Pressing this button frees a child's prosthetic hand from the arm. Datum: wrist centre, z toward the fingers, x outward through the button.

- It sits in the palm's side, where the outside radius is about 23 mm. The opening may be up to 20 x 8 mm, centred on z = 6.5, long side across the hand. The palm allows 3.1 mm of travel, with an inner stop at x = 16.9.
- It must push a latch pin down by about 2.5 mm. The pin stands along z at x = 8, is 3 mm thick, and has a domed top at z = 7.75.
- Around the pin lies a ball crown of 11.7 mm radius that tilts and turns. Unpressed, the button clears it; pressed, it enters the crown's one notch, 5.6 mm wide.
- Two return springs, 3 mm across and 6.3 mm long, stand on x = 14.6 at y = ±5.6.
- A fixed 1.5 mm pin along z at x = 15.3 keeps it in.
- A child's finger gives about 13 N. Fifty a year.

The inward push has to become a downward one, so the button carries a tooth with a 45° ramp. The ramp falls from z = 8 at x = 8.9 to z = 5.1 at x = 11.8. After 3.1 mm of travel the tooth's heel has the domed pin about 2.5 mm down.

At rest the tooth's nearest corner is √(8.9² + 8²) = 12 mm from the wrist's centre. It clears the 11.7 mm crown at any tilt, and can go in only where the notch is. The tooth is 4 mm wide in the 5.6 mm notch.

The face is an oval of 19 x 7 mm, wide enough for a child's finger. It follows the palm and stands 0.4 mm proud, so it can be felt but hardly catches. Shallow pockets in the back centre the springs. A slot through the tooth lets the fixed pin pass the full travel and stops the button from falling out. Sintered PA12, tumbled smooth, makes it in one piece.

CAD program (build123d, mm):

```python
"""Hold button."""

from functools import cache
from build123d import *

RUN = 0.3  # room round printed pieces that move
LOCK_PLAY = 0.2
PALM_SKIN = ((14.4, -4.2), (17.6, -2), (20.6, 1.5), (22.6, 5), (23.3, 8.5), (22.7, 12), (20.6, 15.7), (16.8, 18.8), (12, 20.8))
PALM_FACE = ((6, 21.5), (0, 21.5))
BUTTON_L, BUTTON_W, BUTTON_Z, BUTTON_PROUD = 19, 7, 6.5, 0.4
BUTTON_BACK_X = 20
BUTTON_TRAVEL = 3.1
BUTTON_PIN_X = 15.3
BUTTON_PIN_D = 1.5
TOOTH_W, TOOTH_ZS, TOOTH_XS, TOOTH_NOSE = 4, (5.1, 8.5), (11.8, 8.9), 0.5  # heel and nose of the 45 degree ramp that presses the latch's pin
SPRING_D = 3
SPRING_X = 14.6
SPRING_Y = 5.6
SPRING_L = 6.3
PIVOT_Z = 14
MIN = (Align.CENTER, Align.CENTER, Align.MIN)
FAR = 200
ACROSS = Rot(0, 90, 0)  # turns a piece's Z onto the arm's X
SPRING_SEATS = [Pos(SPRING_X, side * SPRING_Y, BUTTON_Z) * ACROSS for side in (1, -1)]


@cache
def palm_skin(proud=0):
    skin = [(r + proud, z) for r, z in PALM_SKIN]
    with BuildPart() as palm:
        with BuildSketch(Plane.XZ):
            with BuildLine():
                Spline(*skin, *PALM_FACE, tangents=((1, 0.45), (-1, 0)), tangent_scalars=(1, 1))
                Polyline(PALM_FACE[-1], (0, skin[0][1]), skin[0])
            make_face()
        revolve(axis=Axis.Z)
    return palm.part.rotate(Axis.Z, 200)


def button_outline(play):
    with BuildSketch(Plane.YZ) as oval:
        with Locations((0, BUTTON_Z)):
            SlotOverall(BUTTON_L + 2 * play, BUTTON_W + 2 * play)
    return oval.sketch


with BuildPart() as button:
    extrude(Pos(BUTTON_BACK_X, 0, 0) * button_outline(0), FAR)
    add(palm_skin(BUTTON_PROUD), mode=Mode.INTERSECT)
    (low, high), (heel, nose) = TOOTH_ZS, TOOTH_XS
    with BuildSketch(Plane.XZ):
        Polygon((heel, low), (BUTTON_BACK_X, low), (BUTTON_BACK_X, high), (nose, high), (nose, high - TOOTH_NOSE), align=None)
    extrude(amount=TOOTH_W / 2, both=True)
    with BuildSketch():  # slot for the retaining pin
        with Locations((BUTTON_PIN_X + (BUTTON_TRAVEL + RUN) / 2, 0)):
            SlotOverall(BUTTON_TRAVEL + RUN + BUTTON_PIN_D + 0.04, BUTTON_PIN_D + RUN)
    extrude(amount=PIVOT_Z, mode=Mode.SUBTRACT)
    with Locations(*SPRING_SEATS):
        Cylinder(SPRING_D / 2 + LOCK_PLAY, SPRING_L, align=MIN, mode=Mode.SUBTRACT)

result = button.part
```
